- The last link of a robot arm: tools bolt to its front, the last joint to its back.
- Datum: the front face, z = 0. The back face is at z = -34.8.
- Front, to ISO 9409-1-50-4-M6: 63 mm face, 31.5 mm H7 recess, four M6 threads on a 50 mm circle, one 6 mm H7 dowel hole on that circle, on the x side.
- Back: a centring spigot 54.56 mm across and 2 mm high; eight M3 screws on a 61 mm circle, the first 22.5° from x, needing 8 mm of thread.
- Houses a round circuit board, 50 mm across, on two M2.5 screws at radius 20.5 mm and 5 mm spacers.
- An M8 socket leaves sideways toward x, 9 mm from the back face. Its foot is 20 × 10 mm, held by two M2 screws 14 mm apart.
- Load: 5 kg with its centre 100 mm out; 28 N m at peak.
- IP54, with the board inside.
- 1,500 a year.

The standard fixes the front and the joint fixes the back. What remains is to fit a board between them and keep water out. All main faces are round, so it is turned from 6061-T6, then drilled from both ends and from the side.

The body is 75 mm across. From the back, a room 54.6 mm across and 22 mm deep takes the board, and its mouth also centres the joint's spigot.

The floor between room and front recess is 34.8 - 22 - 6.2 = 6.6 mm thick. The M6 holes lie over the room, so they are blind: 9 mm of thread, with the drill's tip ending 0.9 mm short of the room. No water gets in through them.

A flat 36 mm from the axis gives the socket's seal a plane seat. It is 21 mm wide there, just enough for the 20 mm foot.

The five holes in the front face are countersunk, so that a burr can't hold a tool off the face.

The model, in FreeCAD:

```python
"""Tool flange."""

import math

import FreeCAD as App
import Part
from FreeCAD import Vector

TOOL_REACH = 82.3
PITCH = {2: 0.4, 2.5: 0.45, 3: 0.5, 4: 0.7, 5: 0.8, 6: 1, 8: 1.25}
LEAD = 0.5
EASE = 0.3


class Module:
    """Sizes of a joint module. Its z is the joint's axis, from output to cap; its x is the axis of the side port."""

    def __init__(self, out, screw, screws, screw_len, screw_r, flange_t, pilot_r):
        self.out = out
        self.screw = screw
        self.screws = screws
        self.screw_len = screw_len
        self.screw_r = screw_r
        self.flange_t = flange_t
        self.pilot_r = pilot_r


SMALL = Module(
    out=47.5,
    screw=3, screws=8, screw_len=10, screw_r=30.5,
    flange_t=3, pilot_r=27.3)
TOOL_LEN, TOOL_R, TOOL_ROOM, TOOL_STEP = TOOL_REACH - SMALL.out, 37.5, 22, 6.5
ISO_FACE_R, ISO_CIRCLE_R, ISO_RECESS_R, ISO_DEPTH, ISO_BOLTS = 31.5, 25, 15.75, 6.2, (45, 135, 225, 315)  # ISO 9409-1-50-4-M6
ISO_THREAD, TOOL_POST_THREAD = 9, 6.5
ISO_SINK = 6.8  # countersinks of the five holes
TOOL_SOCKET_Z, TOOL_FLAT = 9, 36
SOCKET_HOLE = 8.2
SOCKET_SCREWS = [Vector(0, -7, 0), Vector(0, 7, 0)]
SOCKET_THREAD = 5.2
TOOL_POST_R = 20.5
TOOL_POSTS = (90, 270)


def tan(angle):
    return math.tan(math.radians(angle))


def polar(r, angle):
    return Vector(r * math.cos(math.radians(angle)), r * math.sin(math.radians(angle)), 0)


def circle(r, angles, start=0):
    """Points on a circle: at the angles listed, or so many evenly spaced."""
    if isinstance(angles, int):
        angles = [360 * k / angles for k in range(angles)]
    return [polar(r, start + a) for a in angles]


def section(*points):
    """Half section of a round piece, as (radius, z)."""
    corners = [Vector(r, 0, z) for r, z in points]
    return Part.Face(Part.makePolygon(corners + corners[:1]))


def turned(face):
    return face.revolve(Vector(0, 0, 0), Vector(0, 0, 1), 360)


def placed(shape, frame, points):
    """Copies of a shape at points of a frame."""
    return [shape.transformed((frame * App.Placement(p, App.Rotation())).toMatrix()) for p in points]


def drill_depth(d, depth):
    return depth + 2 * PITCH[d]


def tapped(d, depth):
    """A blind tapped hole from z = 0 down, with the tap drill's run-out."""
    core, end = round(d - PITCH[d], 2) / 2, drill_depth(d, depth)
    return turned(section((0, 0), (d / 2, 0), (d / 2, -depth), (core, -depth), (core, -end), (0, -end - core * tan(20))))


def port_thread(m):
    return m.screw_len - m.flange_t + 1


def make_tool_flange():
    """z = 0 is the ISO 9409-1-50-4-M6 face, z points into the tool, x to the dowel hole and the socket."""
    m, back = SMALL, -TOOL_LEN
    flange = turned(section(
        (0, back + TOOL_ROOM), (m.pilot_r, back + TOOL_ROOM), (m.pilot_r, back + EASE), (m.pilot_r + EASE, back),
        (TOOL_R - 0.4, back), (TOOL_R, back + 0.4), (TOOL_R, -TOOL_STEP - 2), (TOOL_R - 2, -TOOL_STEP), (ISO_FACE_R, -TOOL_STEP),
        (ISO_FACE_R, -0.8), (ISO_FACE_R - 0.8, 0), (ISO_RECESS_R + LEAD, 0), (ISO_RECESS_R, -LEAD),
        (ISO_RECESS_R, -ISO_DEPTH), (0, -ISO_DEPTH)))

    holes = placed(tapped(6, ISO_THREAD), App.Placement(), circle(ISO_CIRCLE_R, ISO_BOLTS))
    holes.append(Part.makeCylinder(3, ISO_DEPTH + 0.6, Vector(ISO_CIRCLE_R, 0, 0), Vector(0, 0, -1)))
    flange = flange.cut(holes)
    sink = Part.makeCone(0, ISO_SINK / 2, ISO_SINK / 2, Vector(0, 0, -ISO_SINK / 2))
    flange = flange.cut(placed(sink, App.Placement(), circle(ISO_CIRCLE_R, (0, *ISO_BOLTS))))

    over = App.Rotation(Vector(1, 0, 0), 180)
    rear = App.Placement(Vector(0, 0, back), over)
    room = App.Placement(Vector(0, 0, back + TOOL_ROOM), over)
    flange = flange.cut(
        placed(tapped(m.screw, port_thread(m)), rear, circle(m.screw_r, m.screws, 180 / m.screws))
        + placed(tapped(2.5, TOOL_POST_THREAD), room, circle(TOOL_POST_R, TOOL_POSTS)))

    socket = Vector(TOOL_FLAT, 0, back + TOOL_SOCKET_Z)
    flange = flange.cut(Part.makeBox(5, 40, 12, socket + Vector(0, -20, -6)))
    side = App.Placement(socket, App.Rotation(Vector(0, 1, 0), 90))
    return flange.cut(
        [Part.makeCylinder(SOCKET_HOLE / 2, 12, socket, Vector(-1, 0, 0))]
        + placed(tapped(2, SOCKET_THREAD), side, SOCKET_SCREWS))


result = make_tool_flange()
Part.show(result)
```
